This arm carries the left drive wheel, its motor and gears. Datum: pivot axis at the motor's front face; x to the axle, y up, z outboard.

- Axle: x 54, in two 5 × 11 × 5 bearings centred at z −1 and −9. Tread middle z −12; the tyre is 70 across, 67.6 at the tread's edges, and 22 wide. The wheel is hollow, 52 across, from z −1.5 to −11.5.
- Motor: 31.6 can, 19.5 long, M2 holes at y ±7. A cap with a 32.7 spigot closes behind it at z −21.5.
- Gear pins: 2 mm, at x 18 and 36; gears 29.5 across, from z 2.1 and 5.4 in that order. A cover meets the arm at z 9. Motor cap and cover carry the trunnions on which the arm swings.
- Spring: 12 N toward +x, 29 from the pivot at 103°, z 6 to 9. It works above a housing slot 21.1 long, whose ends stop the 26° swing.
- Switch plunger: above the pivot at z −12, tip 18 up; raise it 1.6 at full drop.

Wheel load 21 N. Hair and dust. 300,000 yearly.

Motor, bearings and gear pins must keep their centres, so one ABS moulding holds all of them. The gear tray opens outboard and the motor cup inboard, which lets the two mould halves form both.

The tray is 31 mm wide inside, 0.7 clear of the gears, with walls of 1.7 and a floor of 1.5. A 14.8 mm nose carries the bearings into the hollow wheel. The tread's middle then lies only 3 mm beyond the middle of the inboard bearing, and that bearing takes 21 × 11 / 8 = 29 N. Its seats are 10.92 mm at the shoulder, a press fit, and open with the 0.6° draft, so they grip 3.8 of each bearing's 5 mm.

The spring lever is 3 mm thick. It tapers from 10.5 radius at the pivot to 4 at the eye, so its flank lies flat on the slot's end at both stops. A lobe on the motor cup reaches 19.6 mm and lifts the plunger at full drop. The pins press into blind seats, and four pilot holes take the cover's screws.

The model, in CadQuery:

```python
"""Left wheel arm."""

import math
import cadquery as cq

DRAFT = 0.6
SIDES = (1, -1)  # left, right
SEAT_LAND = 2.4
SMALL = (2.2, 1.7, 2.5, 4.6)
MODULE = 0.6
PINION_TEETH = 12
WHEEL_TEETH = 48
STAGE = MODULE * (PINION_TEETH + WHEEL_TEETH) / 2
GEAR_STEP = 3.3
ARM_LENGTH = 3 * STAGE
ARM_DROP = 26
ARM_SPLIT = 9
ARM_GEARS = 2.1
ARM_PIN_Z = -0.3
ARM_SCREWS = [(x, s * y) for x, y in ((2, 16.5), (67.5, 14.5)) for s in SIDES]
LEVER = 29
LEVER_TIP = 4
LEVER_THROW = LEVER * math.sin(math.radians(ARM_DROP / 2))
DROP_CAM_R = 19.6
WHEEL_MOTOR_HOLES = 7


def polar(r, angle, centre=(0, 0)):
    return centre[0] + r * math.cos(math.radians(angle)), centre[1] + r * math.sin(math.radians(angle))


def discs(d, points, start, end, angle=DRAFT):
    """Round bosses or hole tools from start to end, narrowing by the angle."""
    return cq.Workplane(origin=(0, 0, start)).pushPoints(points).circle(d / 2).extrude(end - start, taper=angle)


def hull(circles, start, end, angle=DRAFT):
    """The outline that a band takes round circles (x, y, r), listed counter-clockwise, extruded from start to end."""
    pairs = list(zip(circles, circles[1:] + circles[:1]))
    leaves = [math.degrees(math.atan2(b[1] - a[1], b[0] - a[0]) - math.acos((a[2] - b[2]) / math.dist(a[:2], b[:2]))) for a, b in pairs]
    outline = cq.Workplane(origin=(0, 0, start)).moveTo(*polar(circles[0][2], leaves[-1], circles[0]))
    for k, (a, b) in enumerate(pairs):
        wrap = (leaves[k] - leaves[k - 1]) % 360
        outline = outline.threePointArc(polar(a[2], leaves[k - 1] + wrap / 2, a), polar(a[2], leaves[k], a))
        if k < len(pairs) - 1:
            outline = outline.lineTo(*polar(b[2], leaves[k], b))
    return outline.close().extrude(end - start, taper=angle)


def tight(d):
    """The moulded hole that grips steel of this diameter without cracking."""
    return round(d - min(0.01 * d, 0.08), 2)


def arm(grow, start, end, angle=DRAFT):
    small, first, last = (0, 0, 9.5 + grow), (STAGE, 0, 15.5 + grow), (ARM_LENGTH, 0, 15.5 + grow)
    return hull([small, first, last, first], start, end, angle)


clusters, axle = [(STAGE, 0), (2 * STAGE, 0)], (ARM_LENGTH, 0)
eye = polar(LEVER, 90 + ARM_DROP / 2)


def lever(grow, start, end, angle=DRAFT):
    return hull([(0, 0, LEVER_THROW + LEVER_TIP + grow), (*eye, LEVER_TIP + grow)], start, end, angle)


part = (
    arm(1.7, 0, ARM_SPLIT)
    .union(lever(0, ARM_SPLIT - 3, ARM_SPLIT, 0))
    .union(lever(0.07, 0, ARM_SPLIT - 3).intersect(discs(35.8, [(0, 0)], ARM_SPLIT - 3, 0)))
)
lever_pocket = (
    lever(-1.6, ARM_SPLIT, 1.5)
    .intersect(discs(32, [(0, 0)], ARM_SPLIT, 1.5))
    .cut(arm(1.7, ARM_SPLIT, 1.5, -DRAFT))
)
part = part.cut(lever_pocket)

for x, y in ARM_SCREWS:
    part = part.union(hull([(x, y, 2.3), (min(max(x, STAGE / 3), ARM_LENGTH), 0, 2.3)], 0, ARM_SPLIT))

# motor cup
cup = discs(35.6, [(0, 0)], 0, -21.5).cut(discs(32.2, [(0, 0)], 0, -21.5, -DRAFT))
# cam of the wheel-drop switch
cam = discs(9, [polar(DROP_CAM_R - 4.3, 90 + ARM_DROP)], ARM_SPLIT - 2.5, -17).cut(
    discs(33, [(0, 0)], ARM_SPLIT - 2.5, -17, -DRAFT)
)
part = (
    part.union(discs(35.6, [(0, 0)], 0, 1.5))
    .union(cup)
    .union(cam)
    .union(discs(14.8, [axle], 0, -11.5))
    .cut(arm(0, ARM_SPLIT, 1.5))
)

part = (
    part.union(discs(4.4, clusters[:1], 1, ARM_GEARS - 0.1, 0))
    .union(discs(4.6, clusters[1:], 1, ARM_GEARS + GEAR_STEP - 0.1))
    .union(discs(3.6, clusters, 0.4, ARM_PIN_Z - 0.8, 0))
)

# Press seats: a straight land at the bottom, behind a drafted lead-in.
land = ARM_PIN_Z + SEAT_LAND
part = part.cut(discs(tight(2), clusters, ARM_PIN_Z, land, 0)).cut(discs(tight(2), clusters, land, 8, -DRAFT))

part = (
    part.cut(discs(tight(11), [axle], -3.5, 2, -DRAFT))
    .cut(discs(tight(11), [axle], -6.5, -12, -DRAFT))
    .cut(discs(8.6, [axle], -3, -7, 1))
    .cut(discs(6.2, [(0, 0)], -1, 2, 0))
    .cut(discs(2.2, [(0, s * WHEEL_MOTOR_HOLES) for s in SIDES], -1, 2, 0))
    .cut(discs(SMALL[1] + 0.1, ARM_SCREWS, ARM_SPLIT, 2.5))
    .cut(discs(3, [eye], 0, ARM_SPLIT + 1, 0))
)

result = part
```
